Inside a lit game puck is a tiny slide switch. Design the button that lets a finger work it through the puck's cap. There are two pucks per table: 10,000 a year.

Heights are from the circuit board; x runs with the travel, y towards the switch, both from the middle of the cap's slot. The switch's lever is 1.3 wide in x and reaches from the switch to y = 0.25. It lies between heights of 0.37 and 1.03 and travels 1.5.

The cap's underside is 1.8 above the board. Its slot, 4.7 x 3.0, opens into a finger dish whose floor is at 2.8. The puck's rim is at 4.0, and nothing may stand above it, as pucks also slide upside down.

The button must not come out through the slot. Allow 10 N from a fingertip.

The button is a plate with a knob, moulded in white ABS so that it shows.

The plate is 8 x 3.2 and 1.7 thick, which leaves 0.1 mm under the cap. At either end of its travel it still reaches 0.8 mm past the slot lengthwise, and it is wider than the slot, so it stays captive.

The knob is 3 x 2.6 and 2.0 high, which brings the total height to 3.7. With the puck upright it stands 0.9 mm out of the dish for the fingertip and 0.3 mm under the rim. Upside down, the plate drops its 0.1 mm of play onto the cap, and the knob's tip still stays 0.2 mm under the rim. A knob 2.2 high would then lie level with the rim, and the least moulding error would make it drag on the table. 10 N at its tip bends its foot with 20 Nmm, or 5.9 MPa at most.

In the slot the knob moves 4.7 - 3 = 1.7 mm. A notch under the plate, 1.5 wide and 1.2 high, takes the 1.3 mm lever with 0.2 mm of play. The lever therefore gets its full 1.5 mm, and the cap stops the finger, not the switch.

The model, in FreeCAD:

```python
"""Puck slider."""

import FreeCAD as App
import Part
from FreeCAD import Vector

PLAY = 0.2
PUCK_LEVER = (1.3, 1.6, 0.65)
SLIDER = (8, 3.2, 1.7)
SLIDER_KNOB = (3, 2.6, 2)  # stays 0.2 under the rim with the puck upside down


def slider_fork():
    """The notch that takes the switch's lever."""
    width = PUCK_LEVER[0] + PLAY
    length = 2 * PUCK_LEVER[1]
    return Part.makeBox(width, length, 1.2, Vector(-width / 2, SLIDER[1] / 2 - length / 2, 0))


body = Part.makeBox(*SLIDER, Vector(-SLIDER[0] / 2, -SLIDER[1] / 2, 0))
knob = Part.makeBox(*SLIDER_KNOB, Vector(-SLIDER_KNOB[0] / 2, -SLIDER_KNOB[1] / 2, SLIDER[2]))
slider = body.fuse(knob).cut(slider_fork()).removeSplitter()

result = slider
Part.show(result)
```
